- Sits between an aluminium boss, about 23 mm across, and the end of an elastic bushing in a skateboard truck. It must spread the load and stop the bushing's end from bulging outward.
- Pin through the middle: 9.53 mm.
- Bushing end: 25 mm across, with a 1.5 mm edge radius.
- Above it, a metal ring 40 mm across, its outer edges rounded to a 5 mm radius, has its lower face 9.2 mm over the bushing's seat. The ring tilts up to 27 degrees about a point 14.75 mm above the seat, and must not touch the washer.
- Load: about 240 N from the rider plus the bushing's preload, mostly on one side in a turn.
- Wet and sand.
- 20,000 a year.

A dished plate does both jobs, and pressing it from strip is the cheap way to 20,000 a year: 1.5 mm DC01 steel, blanked, pierced, formed and zinc plated.

The floor fits the bushing's end, with a seat of 24.5 mm. Round it a 45 degree lip rises 2 mm and holds the rim in when one side is squeezed. A lip twice as high would meet the tilted ring. The finished washer is 29.5 mm across.

The bend has a 3 mm inside radius, twice the thickness, so the steel forms without cracking and does not cut the bushing. The 9.8 mm bore slides over the pin with 0.27 mm to spare.

The part in FreeCAD (millimetres):

```python
"""Large cup washer. z = 0 is its underside, on the boss; the bushing's seat is at z = 1.5."""

import math
import FreeCAD as App
import Part
from FreeCAD import Vector

BARREL_H = 13
LARGE_WASHER = (24.5, 2)
WASHER_T, WASHER_BORE, WASHER_BEND = 1.5, 9.8, 3


def tan(degrees):
    return math.tan(math.radians(degrees))


def bend_points(corner_x, corner_z, radius):
    """Start, middle and end of the 45 degree bend that rounds a corner."""
    cx, cz = corner_x - radius * tan(22.5), corner_z + radius
    return [
        Vector(cx + radius * math.sin(math.radians(a)), 0, cz - radius * math.cos(math.radians(a)))
        for a in (0, 22.5, 45)
    ]


def cup_washer_face(seat_d, height):
    """Half section of a dished washer with a 45 degree lip, untrimmed."""
    heel = seat_d / 2 + WASHER_T * tan(22.5)
    outer = bend_points(heel, 0, WASHER_BEND + WASHER_T)
    inner = bend_points(seat_d / 2, WASHER_T, WASHER_BEND)
    base = Part.makePolygon([
        inner[0],
        Vector(WASHER_BORE / 2, 0, WASHER_T),
        Vector(WASHER_BORE / 2, 0, 0),
        outer[0],
    ])
    lip = Part.makePolygon([
        outer[2],
        Vector(heel + height, 0, height),
        Vector(seat_d / 2 + height - WASHER_T, 0, height),
        inner[2],
    ])
    outer_bend = Part.Arc(*outer).toShape()
    inner_bend = Part.Arc(inner[2], inner[1], inner[0]).toShape()
    return Part.Face(Part.Wire(base.Edges + [outer_bend] + lip.Edges + [inner_bend]))


def make_cup_washer(seat_d, lip):
    face = cup_washer_face(seat_d, WASHER_T + lip)
    washer = face.revolve(Vector(0, 0, 0), Vector(0, 0, 1), 360)
    return washer.common(Part.makeCylinder(seat_d / 2 + lip + 0.5, BARREL_H, Vector(0, 0, -BARREL_H / 2)))


result = make_cup_washer(*LARGE_WASHER)
Part.show(result)
```
